- Pivot for the pressure lever in a filament drive.
- The lever is aluminium, 5.4 mm thick, with a reamed 5.00 mm bore. It swings about 3 degrees, each time filament is loaded and slightly as its thickness varies.
- On one side of the lever is a flat aluminium wall with a 3.4 mm hole. An M3 cap screw passes through pivot and wall into a motor, and must be fully tightened.
- The lever must stay free, yet not slide off or rattle.
- Side load from the lever: about 35 N.
- No oil, which would reach the filament.
- 400 a year.

A tight screw and a free lever need a spacer that carries the clamping force past the lever. This bush does that: its body is 5.6 mm long for a lever of 5.4, so 0.2 mm of end play remains however hard the screw is pulled.

The body is 4.95 mm across and runs in the 5.00 bore. Brass suits dry, slow rubbing against aluminium, and the pressure is low: 35 / (4.95 x 5.4) = 1.3 MPa. A head 7 mm across and 1 mm thick keeps the lever on. The 3.1 mm bore centres the M3 screw closely, and with it the pivot.

It is turned from bar in one chucking, so head, body and bore share an axis. A 0.3 mm chamfer at the far end leads it into the lever.

The model, in CadQuery:

```python
"""Lever bush."""

import cadquery as cq

LEAD_IN = 0.3
BUSH_D, BUSH_L = 5, 5.6

SPACER_BORE = 3.1
BUSH_RUN, BUSH_HEAD = BUSH_D - 0.05, (7, 1)

(head, lip), top = BUSH_HEAD, BUSH_HEAD[1] + BUSH_L

result = (
    cq.Workplane("XY")
    .circle(head / 2)
    .extrude(lip)
    .union(
        cq.Workplane("XY")
        .circle(BUSH_RUN / 2)
        .extrude(top)
        .faces(">Z")
        .edges()
        .chamfer(LEAD_IN)
    )
    .cut(cq.Workplane("XY").circle(SPACER_BORE / 2).extrude(top))
)
```
